In the left wing of a small aircraft, the aileron servo is mounted on a removable cover, flush with the underside. The wing skin there is 0.3 mm aluminium over foam and can't hold a screw. Design what the cover fastens to.

Measure from the cover's centre and its outer face. The cover is 46 x 42 mm, the longer side spanwise, and 1.2 mm thick, with 4 mm corners. Its two 2.2 mm tapping screws are 19 mm inboard and 17 mm aft, and 19 mm outboard and 17 mm forward. The servo, its lugs and its arm's hub need 36 mm fore and aft, spanwise the room from 17 mm inboard to 12 mm outboard, and reach 9.2 mm up. Its cable comes from inboard, about 5 mm up.

The foam leaves a pocket 54 x 50 mm and 13 mm deep. The pushrod pulls up to 41 N, with the aileron fully down. One per aircraft, 200 aircraft a year.

The cover needs a ledge to sit on, two places to screw into, and a free middle for the servo. That makes a ring, 52 x 48 mm outside and reaching 7.5 mm above the cover's outer face. Its underside follows the wing's curve and bonds to the inside of the skin, so the pushrod's 41 N spreads around the opening.

The recess is 46.6 x 42.6 mm and 1.2 mm deep, so the cover lies flush with 0.3 mm of play all round. Behind it the window narrows to 42 x 38 mm and leaves a ledge of 2.3 mm. At the two screw corners, material stays within 4.2 mm of each 1.75 mm pilot hole.

A gap 14 mm wide is cut through both end walls from 3.6 mm upwards, and the cable enters by the inboard one. Sintered PA12 holds tapping screws and follows the curve without a mould.

CAD program (build123d, mm):

```python
"""Left servo frame, drawn in its place in the wing: x runs right from the aircraft's middle, y forward, z up from the wing's chord plane.

The centre of the cover's outer face lies at (-727.3, -49.1, -6.3). That face tilts 3 degrees, front edge down,
and is turned 2 degrees in plan, outboard end forward.
"""

import math
from collections import namedtuple
from build123d import *

GLUE = 0.15  # bond line
SMALL_PILOT = 1.75
Surface = namedtuple("Surface", "root outer tip above below edge hinge")
SKIN = 0.3  # aluminium sheet bonded on foam cores
WING = Surface((100, 82, -183), (1290, 52, -115), 1400, 0.27, 0.11, SKIN + GLUE / 2, 0.75)
STRAIGHT = 0.7  # sections run straight from this share of the chord to the trailing edge
AILERON_XS = (690, 1210)
ESC_X = 335
ESC_Y = -60
ESC_COVER = (96, 64, 1)
ESC_SCREWS = (86, 54)
ROD_LENGTH = 40
ARM_LENGTH = 18
ARM_LEAN = 15
AILERON_SERVO_X = 50
SERVO_HEIGHT = 5.2  # of the output over the cover's outer face
COVER_MIDDLE, COVER_SIZE = (-11, 6), (46, 42, 1.2)
COVER_SCREWS = ((-30, -11), (8, 23))
SIDES = (1, -1)


def corners(width, length):
    return [(a * width / 2, b * length / 2) for a in SIDES for b in SIDES]


def taper_at(surface, x):
    (x0, nose0, tail0), (x1, nose1, tail1) = surface.root, surface.outer
    share = (x - x0) / (x1 - x0)
    return nose0 + (nose1 - nose0) * share, tail0 + (tail1 - tail0) * share


def chord_at(surface, x):
    """Leading and trailing edge at x; the tip rounds off as a quarter ellipse."""
    nose, tail = taper_at(surface, x)
    beyond = max(x - surface.outer[0], 0) / (surface.tip + 0.5 - surface.outer[0])
    return tail + (nose - tail) * math.sqrt(1 - beyond ** 2), tail


def foil_point(x, nose, tail, depth, edge, t):
    """A point of the aerofoil; t is the root of its share of the chord. Depth and edge are negative underneath."""
    u = min(t * t, STRAIGHT)
    height = depth * math.copysign(math.sqrt(u), t) * (1 - t * t) * (1 - u / (3 * STRAIGHT))
    return Vector(x, nose - (nose - tail) * t * t, (nose - tail) * height + edge * math.tanh(6 * t))


def foil_side(x, nose, tail, depth, edge, wall, aft):
    """The edges of one side, from the leading edge to the share aft of the chord, one wall inside the skin."""
    def spot(t):
        way = (foil_point(x, nose, tail, depth, edge, t + 1e-4) - foil_point(x, nose, tail, depth, edge, t - 1e-4)).normalized()
        return foil_point(x, nose, tail, depth, edge, t) + Vector(0, -way.Z, way.Y) * math.copysign(wall, depth)

    ts = [math.sqrt(min(aft, STRAIGHT)) * k / 10 for k in range(11)]
    ways = [(spot(t + 1e-3) - spot(t - 1e-3)) / 2e-3 for t in (0, ts[-1])]
    curve = Edge.make_spline([spot(t) for t in ts], ways, parameters=ts, scale=False)
    if aft <= STRAIGHT:
        return [curve]
    end = spot(math.sqrt(aft))
    return [curve, Edge.make_line(curve @ 1, Vector(x, nose - (nose - tail) * aft, end.Z))]


def foil(x, nose, tail, above, below, edge, wall=0.0, aft=1.0):
    upper, lower = foil_side(x, nose, tail, above, edge, wall, aft), foil_side(x, nose, tail, -below, -edge, wall, aft)
    return Wire([*upper, Edge.make_line(upper[-1] @ 1, lower[-1] @ 1), *lower])


def section(surface, x, wall=0.0, aft=1.0):
    return foil(x, *chord_at(surface, x), surface.above, surface.below, surface.edge, wall, aft)


def skin_point(surface, x, y, side):
    nose, tail = chord_at(surface, x)
    return foil_point(x, nose, tail, surface.above if side > 0 else -surface.below, side * surface.edge, math.sqrt((nose - y) / (nose - tail)))


def panel(surface, start, end, wall=0.0, aft=1.0):
    return Solid.make_loft([section(surface, x, wall, aft) for x in (start, end)], True)


def hinge_place(surface, xs):
    """On the upper face at the hinge's inner end: x along the hinge, y forward, z out of that face."""
    ends = []
    for x in xs:
        nose, tail = chord_at(surface, x)
        ends.append(skin_point(surface, x, nose - (nose - tail) * surface.hinge, 1))
    along, back = ends[1] - ends[0], skin_point(surface, xs[0], chord_at(surface, xs[0])[1], 1) - ends[0]
    return Plane(ends[0], x_dir=along, z_dir=back.cross(along)).location


def underside_place(surface, x, y, length, along=(1, 0, 0)):
    """Flush with the lower face at x, y: z points into the surface."""
    chordwise = skin_point(surface, x, y + length / 2, -1) - skin_point(surface, x, y - length / 2, -1)
    return Plane(skin_point(surface, x, y, -1), x_dir=along, z_dir=Vector(along).cross(chordwise)).location


def linkage(surface, hinge, x):
    """Places of the horn, the servo's cover, its arm and the pushrod's two pins, x along the hinge."""
    horn = hinge * Pos(x, 0, 0)
    middle = (horn * Pos(COVER_MIDDLE[0], ROD_LENGTH + COVER_MIDDLE[1], 0)).position
    flush = Plane(underside_place(surface, middle.X, middle.Y, COVER_SIZE[1], Plane(hinge).x_dir))
    height = SERVO_HEIGHT - flush.to_local_coords(horn.position).Z
    servo = horn.position + flush.z_dir * height + flush.y_dir * math.sqrt(ROD_LENGTH ** 2 - height ** 2)
    cover = Plane(servo - flush.z_dir * SERVO_HEIGHT, x_dir=flush.x_dir, z_dir=flush.z_dir).location
    arm = Pos(servo - horn.position) * horn * Rot(-ARM_LEAN, 0, 0)
    pin = (arm * Pos(0, 0, -ARM_LENGTH)).position
    front = Plane(pin, x_dir=flush.x_dir, z_dir=flush.x_dir.cross(horn.position - servo)).location
    return horn, cover, arm, front, front * Pos(0, ROD_LENGTH, 0) * Rot(180, 0, 0)


AILERON_HINGE = hinge_place(WING, AILERON_XS)
AILERON_LINK = linkage(WING, AILERON_HINGE, AILERON_SERVO_X)
ESC_BAY = underside_place(WING, ESC_X, ESC_Y, ESC_COVER[1])


def bay_outline(place, middle, size, grow):
    with BuildSketch(place) as outline:
        with Locations(middle):
            RectangleRounded(size[0] + 2 * grow, size[1] + 2 * grow, 4 + grow)
    return outline.sketch


def bay_room(place, middle, size, screws):
    """The recess for a cover, the window behind it, its pilot holes and the way for the leads."""
    with BuildPart() as room:
        extrude(bay_outline(place * Pos(0, 0, -2), middle, size, 0.3), 2 + size[2])
        with BuildSketch(place):
            with Locations(middle):
                RectangleRounded(size[0] - 4, size[1] - 4, 2)
            with Locations(*screws):
                Circle(4.2, mode=Mode.SUBTRACT)
                Circle(SMALL_PILOT / 2)
        extrude(amount=9.8)
        with Locations(place * Pos(*middle, 7.1)):
            Box(size[0] + 10, 14, 7)
    return room.part


BAYS = {"servo": (AILERON_LINK[1], COVER_MIDDLE, COVER_SIZE, COVER_SCREWS), "controller": (ESC_BAY, (0, 0), ESC_COVER, corners(*ESC_SCREWS))}


def bay_frame(place, middle, size, screws):
    with BuildPart() as frame:
        extrude(bay_outline(place * Pos(0, 0, -1), middle, size, 3), 8.5)
        add(panel(WING, place.position.X - 60, place.position.X + 60, SKIN + GLUE, 0.92), mode=Mode.INTERSECT)
        add(bay_room(place, middle, size, screws), mode=Mode.SUBTRACT)
    return frame.part


def make_right_servo_frame():
    return bay_frame(*BAYS["servo"])


piece = make_right_servo_frame()

with BuildPart() as left:
    add(piece)
    mirror(about=Plane.YZ, mode=Mode.REPLACE)

result = left.part
```
